Design the bearing housing for the crank of a spring drive that works in oil at up to 100 °C; it stands in a 52 mm hole of an 8 mm steel plate, which has four M6 threads on a circle of 70. Taking heights from the plate's top face, the crank shaft runs in two 6004 bearings (42 outside, 12 wide) at -16 to -4 and 31 to 43, and a gear turns about the same axis on a 6010 bearing (50 bore, 16 wide) at 24 to 40, with its own underside also at 24. The springs pull sideways on the crank with up to 1,990 N at height 81, once in every tap change. The crank sweeps at height 46 and a driver turns below -19, and 300 housings are made a year.

Two bearings inside and one outside share an axis, so I make the housing as one turned piece of C45. Steel grows with the bearing rings. In aluminium the 42 mm seats would open by a further 42 × 80 × 11e-6 = 0.04 mm in hot oil.

The pull acts 44 mm above the upper bearing's middle, and the bearings' middles are 47 apart. The upper one therefore takes 1,990 × 91 / 47 = 3,850 N. Above the flange the neck is 56 outside and 36 inside; 3,850 N × 29 mm bends it with about 8 MPa.

The flange is 84 across and 8 thick. Its screw heads end at height 14, 10 mm under the gear. A pilot of 51.96 centres the housing in the plate, and is turned in one clamping with the flange face and the lower seat.

A shoulder at 24 carries the gear's bearing, and a circlip groove above holds it. Inside, a ledge of 36 bore keeps the two small bearings apart. The top ends at 45.5, just under the crank.

The model, in OpenSCAD:

```openscad
// Crank housing. The crank shaft's two bearings sit in it, and the drive gear's bearing on it.

$fn = 180;

eps = 0.01;

CLEARANCE_M6 = 6.6;  // holes for screws
CIRCLIP_50 = [47, 2.15];  // groove, its width
BEARING_6004 = [20, 42, 12];
BEARING_6010 = [50, 80, 16];
RACE_D = BEARING_6004[1];
RACE_W = BEARING_6004[2];
BASE_Z = 1693;
BASE_T = 8;
PILOT_D = 52;
BASE_TOP = BASE_Z + BASE_T;
GEAR_Z = 1725;
SEAT_FLANGE_R = 42;
SEAT_FLANGE_T = 8;
HOUSING_Z = 1685;
HOUSING_TOP = 1746.5;
HOUSING_CIRCLE = [70, 4, 0];  // diameter, count, start
UPPER_BEARING_Z = 1732;

module circle_of(diameter, count, start = 0) {
    for (k = [0 : count - 1])
        rotate([0, 0, start + k * 360 / count])
            translate([diameter / 2, 0, 0])
                children();
}

// As [radius, height], upward from that height on a shaft of that radius.
function circlip_groove(r, z, circlip) =
    let (groove = circlip[0], width = circlip[1])
    [[r, z], [groove / 2, z], [groove / 2, z + width], [r, z + width]];

end = HOUSING_Z - BASE_TOP;
gear = GEAR_Z - BASE_TOP;
top = HOUSING_TOP - BASE_TOP;
upper = UPPER_BEARING_Z - BASE_TOP;
width = BEARING_6010[2];
r = BEARING_6010[0] / 2;
race = RACE_D / 2;
pilot = PILOT_D / 2 - 0.02;

outside = concat(
    [
        [r, end], [pilot, end + 1], [pilot, 0],
        [SEAT_FLANGE_R, 0], [SEAT_FLANGE_R, SEAT_FLANGE_T],
        [r + 3, SEAT_FLANGE_T], [r + 3, gear], [r, gear]
    ],
    circlip_groove(r, gear + width, CIRCLIP_50),
    [[r, top - 1], [r - 0.6, top]]
);
inside = [
    [race + 0.6, top], [race, top - 1], [race, upper],
    [race - 3, upper], [race - 3, end + RACE_W],
    [race, end + RACE_W], [race, end + 1], [race + 0.6, end]
];

difference() {
    rotate_extrude()
        polygon(concat(outside, inside));

    circle_of(HOUSING_CIRCLE[0], HOUSING_CIRCLE[1], HOUSING_CIRCLE[2])
        translate([0, 0, -eps])
            cylinder(d = CLEARANCE_M6, h = SEAT_FLANGE_T + 2 * eps);
}
```
